A thumb spins this piece to strike a petrol lighter, and it carries the spark wheel round with it. It turns on an upright Ø1.95 axle between a ledge, the datum, and a bearing ear 17.2 mm above; the wheel has a Ø3 bore, is 4.4 mm long, and must face a Ø2.4 flint centred 15.3 mm up that presses with 7 N. The recess behind has a 4.5 mm radius about the axle and a roof at 10.4 mm, while the case's outer face is 3.7 mm from the axle on the thumb's side. Presses reach 40 N from bare, sometimes damp hands, and 300 are made yearly.

The thumb needs grip and leverage, and the wheel must not slip. The grip is Ø8.6, which stands 0.6 mm proud of the case and clears the recess by 0.2 mm. It has 24 ribs, cut by hobbing. A Ø4 collar then carries the wheel up to between 12.7 and 17.1 mm, across the flint's whole width, and leaves 0.1 mm of end play under the ear.

The wheel is pressed on a plain Ø3.03 sleeve, 0.03 mm tight. That squeeze could close the bore on the axle, so the Ø2 bore is relieved to 2.1 mm there. At the foot a Ø4 face stands 0.1 mm proud, so the large grip does not rub on the ledge.

Nickel silver turns well and matches a silver case. Bore and sleeve are cut in one chucking to run true. The piece is silver plated, with the sleeve masked to keep its fit.

CAD program (CadQuery, mm):

```python
"""Thumb roller."""

import cadquery as cq

LEAD_IN = 0.2
ROLLER_D, ROLLER_HEIGHT, ROLLER_CHAMFER, ROLLER_CROWN = 8.6, 9.9, 0.6, 0.3
ROLLER_RIBS, RIB_DEPTH, RIB_GROOVE = 24, 0.25, 0.55
COLLAR_D, COLLAR_TOP = 4, 12.7
THRUST, ROLLER_BORE = 0.1, 2
WHEEL_HEIGHT = 4.4
WHEEL_BORE = 3
SLEEVE_D, SLEEVE_BORE = WHEEL_BORE + 0.03, 2.1  # a plain press fit; under it the bore is relieved, so that it cannot close on the axle


def turned(*outline):
    """A round piece about z, from its half section as (diameter, z)."""
    return (
        cq.Workplane("XZ")
        .polyline([(d / 2, z) for d, z in outline])
        .close()
        .revolve(360, (0, 0, 0), (0, 1, 0))
    )


top = COLLAR_TOP + WHEEL_HEIGHT
roller = turned((ROLLER_BORE, 0), (COLLAR_D, 0), (COLLAR_D, THRUST), (ROLLER_D, THRUST), (ROLLER_D, ROLLER_HEIGHT - ROLLER_CHAMFER),
                (ROLLER_D - 2 * ROLLER_CHAMFER, ROLLER_HEIGHT), (COLLAR_D, ROLLER_HEIGHT + ROLLER_CROWN), (COLLAR_D, COLLAR_TOP),
                (SLEEVE_D, COLLAR_TOP), (SLEEVE_D, top - 2 * LEAD_IN), (SLEEVE_D - LEAD_IN, top), (SLEEVE_BORE, top),
                (SLEEVE_BORE, COLLAR_TOP - 2 * LEAD_IN), (ROLLER_BORE, COLLAR_TOP - 2 * LEAD_IN))

groove = cq.Sketch().polygon([
    (-RIB_DEPTH, -RIB_GROOVE / 4), (RIB_DEPTH, -RIB_GROOVE * 3 / 4), (RIB_DEPTH, RIB_GROOVE * 3 / 4), (-RIB_DEPTH, RIB_GROOVE / 4),
    (-RIB_DEPTH, -RIB_GROOVE / 4),
])
grooves = (
    cq.Workplane("XY")
    .polarArray(ROLLER_D / 2, 180 / ROLLER_RIBS, 360, ROLLER_RIBS)
    .placeSketch(groove)
    .extrude(ROLLER_HEIGHT)
)

result = roller.cut(grooves)
```
